The folding thumb base of a robotic hand needs a rounded back that hides its flat top and screw. Measure from the middle of the wrist bolt: x toward the thumb, z toward the fingers, y toward the back of the hand. The base's top is flat at y = 8, with a 2.3 mm screw pilot at x = 46, z = 36. The base folds 60 degrees toward the palm about a bolt through x = 27.5, z = 24.5, which leans 5 degrees from z toward the thumb. The palm's own cover ends about 9 mm outside that bolt. The thumb's first segment turns on a pin at x = 56.5, z = 52.5, points 52 degrees from z, and reaches 7 mm back from its pin. The piece bears only handling. Ten a year are made.

Only looks and clearance matter here, so a light PLA print does, with sparse filling and fine layers for the curved top. It lies on its flat underside, the same face that sits on the base.

The crown rises to 4 mm in the middle and falls toward the sides, with a 0.8 mm radius round the rim. One countersunk screw holds it, with its head 1 mm below the surface. As the cover is to hide the screw, white filler covers the head once the screw is in. At half that depth the crown's slope would leave less than 0.1 mm for filler over the head's lower edge; here it leaves at least 0.5 mm.

The inner edge runs parallel to the hinge bolt, 10.2 mm outside it, and leaves about 1 mm to the palm's cover. As the thumb folds, this edge swings outward and down, so the gap only grows. At the thumb's joint the cover stops at least 0.6 mm short of the moving segment. The outline is a plain four-sided one with 3 mm corners.

The part in FreeCAD (millimetres):

```python
"""Thumb cover."""

import FreeCAD as App
import Part
from FreeCAD import Vector

GAP = 0.3  # between printed faces that slide
HEAD_SINK = 1  # from the crown down to a screw's head, which is filled over
M3_CLEAR = 3.4

THUMB_KNUCKLE = (56.5, 52.5)  # x, z of the first pin in the open hand
THUMB_FAN = 52  # degrees from the arm's axis toward the thumb
THUMB_NOSE = 7  # how far tongue and fork reach past the first pin
PALM_T = 16
THUMB_AT, THUMB_ANGLE = (27.5, 24.5), 5  # hinge of the thumb base
PALM_EDGE = 8.7  # from the thumb bolt to the palm's side
COVER_EDGE = 1.8  # crowned skins: 0.5 more than the thickness at their edges
COVER_BLEND = 0.8  # radius round their rims
COVER_SCREWS = [(46, 36)]  # x, z of the cover's screws
THUMB_HINGE = App.Placement(Vector(THUMB_AT[0], 0, THUMB_AT[1]), App.Rotation(Vector(0, 1, 0), THUMB_ANGLE))  # z along the bolt, +x away from the palm


def flat(frame, x, z):
    """A point of a frame that lies in the palm's plane."""
    return frame.multVec(Vector(x, 0, z))


def turned(profile, at):
    """A polygon of (radius, y), revolved about the y axis through a point."""
    points = [at + Vector(r, y, 0) for r, y in profile]
    face = Part.Face(Part.makePolygon(points + points[:1]))
    return face.revolve(at, Vector(0, 1, 0), 360)


KNUCKLE = App.Placement(Vector(THUMB_KNUCKLE[0], 0, THUMB_KNUCKLE[1]), App.Rotation(Vector(0, 1, 0), THUMB_FAN))
BACK = PALM_T / 2


def knuckle_face(x=0, below=0):
    return flat(KNUCKLE, x, -THUMB_NOSE - GAP - below)


CROWN_ROWS = [(5, 34, 68, 2.5), (32, 34, 68, 4), (60, 34, 68, 3)]  # z, x from, x to, thickness


def crown_section(z, x0, x1, thickness):
    rim = BACK + COVER_EDGE - 0.5
    top = rim + (BACK + thickness - rim) * 4 / 3
    start, end = Vector(x0, rim, z), Vector(x1, rim, z)
    curve = Part.BezierCurve()
    curve.setPoles([start, Vector(x0 + 15, top, z), Vector(x1 - 15, top, z), end])
    sides = Part.makePolygon([end, Vector(x1, BACK, z), Vector(x0, BACK, z), start])
    return Part.Wire([curve.toShape()] + sides.Edges)


def cover_screws(crown):
    """Countersunk heads lie deep enough under the crown for filler to hide them."""
    seats = []
    for x, z in COVER_SCREWS:
        line = Part.makeLine(Vector(x, 0, z), Vector(x, 2 * PALM_T, z))
        top = max(v.Y for v in crown.common(line).Vertexes)
        seats.append(Vector(x, round(top - HEAD_SINK, 1), z))
    return seats


corners = [flat(THUMB_HINGE, PALM_EDGE + 1.5, -12), flat(THUMB_HINGE, PALM_EDGE + 7, -10), knuckle_face(13, GAP),
           flat(THUMB_HINGE, PALM_EDGE + 1.5, 34)]
radius = 3

crown = Part.makeLoft([crown_section(*row) for row in CROWN_ROWS], True, False, False, 8)

plan = Part.Face(Part.makePolygon(corners + corners[:1])).extrude(Vector(0, 2 * PALM_T, 0))
plan = plan.makeFillet(radius, [e for e in plan.Edges if e.BoundBox.YLength > PALM_T])
cover = crown.common(plan).Solids[0]

# the crowned face is the largest of the freeform ones
skin = max((f for f in cover.Faces if isinstance(f.Surface, Part.BSplineSurface)), key=lambda f: f.Area)
cover = cover.makeFillet(COVER_BLEND, skin.Edges)

for seat in cover_screws(crown):
    cover = cover.cut(turned([(0, 3), (3.2, 3), (3.2, 0.2), (M3_CLEAR / 2, -1.3), (M3_CLEAR / 2, -10), (0, -10)], seat))

result = cover
Part.show(result)
```
